- Locates a propeller motor's rotor in two water-fed carbon sleeves and carries its astern thrust.
- Datum: the rotor's inner floor, z forward.
- Rotor: 5 mm bore from z -4 to 0, to be pressed on; a DIN 6799 clip, size 4, sits behind it.
- Sleeves: 6 mm bore, z 1.5 to 11 and z 32.5 to 42.
- Ceramic thrust washers: 6.1 mm bore, z 0 to 1.5 and z 42.2 to 43.7.
- Set collar: 6 mm bore, z 43.7 to 51.7; its M4 screw bears at z 47.7. The shaft must still draw out through the sleeves after the screw has marked it.
- Potting ahead starts at z 54.
- 5,000 rpm, 70 N astern thrust. The propeller's torque doesn't pass through the shaft.
- Silty fresh water; yearly need 200.

With no drive torque to carry, the shaft needs only a true running surface, corrosion resistance and places to hold thrust. I turn it from 316 bar and grind it. It is 58.5 mm long and ends 2 mm short of the potting.

The running diameter is 5.95 mm, which leaves 0.05 mm of play for a water film in the sleeves. At z 0 it steps down to 5.03 mm, so the rotor presses on with 0.03 mm of interference and stops at the shoulder.

Astern thrust passes through the clip. Its groove leaves a 4 mm core: 70 / 12.6 = 5.6 MPa, so the groove isn't critical.

Under the collar's screw there is a groove 5 mm wide and 4.8 mm in diameter. The screw's burr stays below the running surface, and the shaft can be drawn out without scoring the carbon.

The model, in OpenSCAD:

```openscad
// Rotor shaft. The inner floor of the rotor's bell, the brief's datum, lies at
// z = -22 here. The bell is pressed up to the shoulder, and the clip goes in
// behind it; the groove keeps the burr of the collar's screw out of the sleeves.

$fn = 96;

CLIP_GROOVE = 4;
CLIP_T = 0.7;
BELL_FLOOR = -22;
BELL_T = 4;
PRESS_D = 5;
BELL_BACK = BELL_FLOOR - BELL_T;
SHAFT_D = 6;
SLEEVE_FLANGE = 1.5;
WASHER_T = 1.5;
CUP_FLOOR = 18.5;
SHAFT_TIP = 30;
END_PLAY = 0.2;
COLLAR_L = 8;
SHAFT_PLAY = 0.05;
PRESS_FIT = 0.03;
SHAFT_BACK = BELL_BACK - 2.5;  // a clip behind the bell carries reverse thrust
COLLAR_Z = CUP_FLOOR + SLEEVE_FLANGE + END_PLAY + WASHER_T;
SET_GROOVE_D = 4.8;
SET_GROOVE_W = 5;
SET_Z = COLLAR_Z + COLLAR_L / 2;

r = (SHAFT_D - SHAFT_PLAY) / 2;
press = (PRESS_D + PRESS_FIT) / 2;
root = CLIP_GROOVE / 2;
groove = BELL_BACK - CLIP_T - 0.05;
neck = SET_GROOVE_D / 2;
low = SET_Z - SET_GROOVE_W / 2;
high = SET_Z + SET_GROOVE_W / 2;

module shaft() {
    rotate_extrude()
        polygon([
            [0, SHAFT_BACK], [press - 0.3, SHAFT_BACK], [press, SHAFT_BACK + 0.5],
            [press, groove], [root, groove], [root, BELL_BACK], [press, BELL_BACK],
            [press, BELL_FLOOR], [r, BELL_FLOOR],
            [r, low], [neck, low], [neck, high], [r, high],
            [r, SHAFT_TIP - 0.5], [r - 0.5, SHAFT_TIP], [0, SHAFT_TIP]
        ]);
}

shaft();
```
